- Fixed pivot for the lever that drives a vacuum valve's carriage.
- Datum: the bonnet's inner face, with the pivot axis parallel to it and 5.5 mm away.
- Lever: two plates 4.2 mm apart with 8 mm wide round ends, turning on a 3.96 mm pin.
- Load from the pin with the valve shut, the drive's pull on the lever included: 876 N toward the bonnet and 181 N sideways, across the pin.
- The post is joined permanently to the bonnet. A blind pocket up to 3 mm deep may be cut to suit.
- A shaft hole in the bonnet begins 3.8 mm to one side of the pivot. Along the pin there is room for 21 mm.
- The lever must swing square to the case with no adjustment.
- Works in vacuum, baked at 150 °C; 300 a year.

The lever's squareness depends on how this post stands, so the foot matters more than the eye. I make the foot 18 mm long along the pin, where there is room, and 6 mm wide, which leaves about 0.8 mm of bonnet beside the shaft hole. It goes 3 mm into its pocket and is brazed. Its corners are R2, so that a cutter can make the matching pocket.

Above the foot stands a block 4 mm thick, giving the lever plates 0.1 mm of play each side. It is 8 mm wide, like the lever's ends, and overhangs the foot by 1 mm a side to rest on the bonnet's face.

At that face the side load gives 181 × 5.5 = 996 N mm, or 23 MPa, plus 27 MPa of direct compression. Milled 304 carries this easily. The 4 mm eye is reamed.

The model, in OpenSCAD:

```openscad
// Pivot post.

$fn = 96;

FLANGE_X = 114;
PLATE_T = 6.5;
BONNET_X = FLANGE_X + PLATE_T;
LINK_T = 4;
LINK_W = 8;
PIN_D = 4;
PIVOT = [115, 37];
POST_FOOT = [6, 18, 2];  // width, length and corner; its length squares the linkage to the case
POST_FOOT_H = 3;
POST_EYE = BONNET_X - PIVOT.x;
eps = 0.01;

module rounded_rectangle(width, length, corner) {
    offset(r = corner)
        square([width - 2 * corner, length - 2 * corner], center = true);
}

module post() {
    difference() {
        union() {
            translate([0, 0, -POST_FOOT_H])
                linear_extrude(height = POST_FOOT_H)
                    rounded_rectangle(POST_FOOT[0], POST_FOOT[1], POST_FOOT[2]);
            translate([-LINK_W / 2, -LINK_T / 2, 0])
                cube([LINK_W, LINK_T, POST_EYE + LINK_W / 2]);
        }
        translate([0, 0, POST_EYE])
            rotate([90, 0, 0])
                cylinder(d = PIN_D, h = LINK_T + 2 * eps, center = true);
    }
}

post();
```
